This upright arm swings with the tilt axis and carries a camera platform whose height is set by hand. Datum is the tilt axis.

- **Shaft:** its 35.06 mm land is 15 mm long and must hold in the arm by its fit. A flange ends it on the camera side.
- **Gear, on the other side:** its far face is 11 mm from the arm. It has M5 threads 19 mm up and 17 mm forward, and 19 mm down and 17 mm back. The M5 x 14 screws enter from the camera's side and end flush with that far face.
- **Platform:** 15 mm thick, its top to be set anywhere from 20 to 100 mm below the axis. Its bought corner bracket hangs beneath, with 6.8 mm tabs and an M6 screw 17 mm below the platform's underside. The platform mustn't slide off if that screw is slack.

The 8 kg camera hangs 137 mm to the side, doubled in a hard stop. 100 a year.

Height that is set by hand suggests a slot, so I use 6063-T6 slotted profile, 50 x 15, sawn to length. Its 7 mm slot guides the bracket's tabs, and a nut inside it takes the M6 screw anywhere along the arm.

The doubled moment is 157 N × 0.137 m = 21.5 N m, or 15 MPa in the full section. At the shaft's bore about 511 mm³ is left. That gives 42 MPa even if the shaft itself carried nothing, which the profile bears. The bore is 35 mm, for a press fit.

The arm reaches 150 mm below the axis. With the platform at 100 mm, its thickness, the bracket's screw and half a 16 mm nut come to 140 mm. An M5 stop screw, 6 mm from the foot, then catches the nut. Above the axis 26 mm is enough to surround the upper gear screw.

The gear screws' heads are sunk 12 mm, leaving 3 mm to grip, so a 14 mm screw ends flush.

The part in FreeCAD (millimetres):

```python
"""Medium swing arm, the link that the gear drives. It's drawn lying down: +x is up, -y forward and +z the gear's side.
The origin is on the tilt axis, midway through the arm's thickness."""

import FreeCAD as App
import Part
from FreeCAD import Vector

M5_CLEAR = 5.5
M5_HEAD_BORE = 9
SHAFT_D = 35
GEAR_T = 6
GEAR_SPACER_T = 5
GEAR_SCREW_ALONG, GEAR_SCREW_ACROSS = 19, 17  # on the driven link
LINK_FACE = GEAR_T + GEAR_SPACER_T  # from the gear's face to the driven link
GEAR_SCREW_L = 14  # comes from the link's side, and ends flush with the gear's face
GEAR_SCREW_GRIP = GEAR_SCREW_L - LINK_FACE
PROFILE_W, PROFILE_T = 50, 15
GROOVE_W, GROOVE_DEPTH, GROOVE_R = 9, 4, 3
SLOT_MOUTH = 7
SLOT_LIP = 2
SLOT_W = 11
SLOT_DEPTH = 5.5
CHAMBER_IN, CHAMBER_OUT, CHAMBER_H, CHAMBER_R = 8.5, 18, 7, 1.5
PROFILE_OVER = 26  # a member's end beyond its axis
STOP_IN = 6  # stop screw from a swing arm's foot
MEDIUM_SWING_BELOW = 150


def bar_along_x(start, end, y, z, width, height, radius=0):
    """Bar from start to end, centred on y and z, with its long edges rounded."""
    box = Part.makeBox(end - start, width, height, Vector(start, y - width / 2, z - height / 2))
    if radius:
        long_edges = [e for e in box.Edges if e.BoundBox.XLength > (end - start) / 2]
        box = box.makeFillet(radius, long_edges)
    return box


def profile(start, end):
    outline = bar_along_x(start, end, 0, 0, PROFILE_W, PROFILE_T)
    a, b = start - 1, end + 1  # the cuts run out past both ends
    cuts = []
    for side in (-1, 1):
        cuts.append(bar_along_x(a, b, side * PROFILE_W / 2, 0, 2 * GROOVE_DEPTH, GROOVE_W, GROOVE_R))
        cuts.append(bar_along_x(a, b, 0, side * PROFILE_T / 2, SLOT_MOUTH, 2 * SLOT_DEPTH))
        cuts.append(bar_along_x(a, b, 0, side * (PROFILE_T - SLOT_LIP - SLOT_DEPTH) / 2, SLOT_W, SLOT_DEPTH - SLOT_LIP))
        cuts.append(bar_along_x(a, b, side * (CHAMBER_IN + CHAMBER_OUT) / 2, 0, CHAMBER_OUT - CHAMBER_IN, CHAMBER_H, CHAMBER_R))
    for cut in cuts:
        outline = outline.cut(cut)
    return outline.removeSplitter()


def through_hole(x, y, radius):
    return Part.makeCylinder(radius, PROFILE_T + 2, Vector(x, y, -PROFILE_T / 2 - 1))


def gear_screw_places(gear_side):
    return [(-side * gear_side * GEAR_SCREW_ALONG, side * GEAR_SCREW_ACROSS) for side in (-1, 1)]


def member(start, end, gear_side=0):
    """Profile along x. With gear_side, a gear stands on +z, its front screw on that side of the origin; the heads show in the edge grooves."""
    part = profile(start, end)
    if gear_side:
        for x, y in gear_screw_places(gear_side):
            part = part.cut(through_hole(x, y, M5_CLEAR / 2))
            part = part.cut(Part.makeCylinder(M5_HEAD_BORE / 2, PROFILE_T - GEAR_SCREW_GRIP, Vector(x, y, -PROFILE_T / 2)))
    return part


below = MEDIUM_SWING_BELOW
bore = SHAFT_D
gear_side = 1

bar = member(-below, PROFILE_OVER, gear_side)
part = bar.cut(through_hole(0, 0, bore / 2))
part = part.cut(through_hole(STOP_IN - below, 0, 5 / 2))  # M5, for the screw that keeps the platform from sliding off

result = part.removeSplitter()
Part.show(result)
```
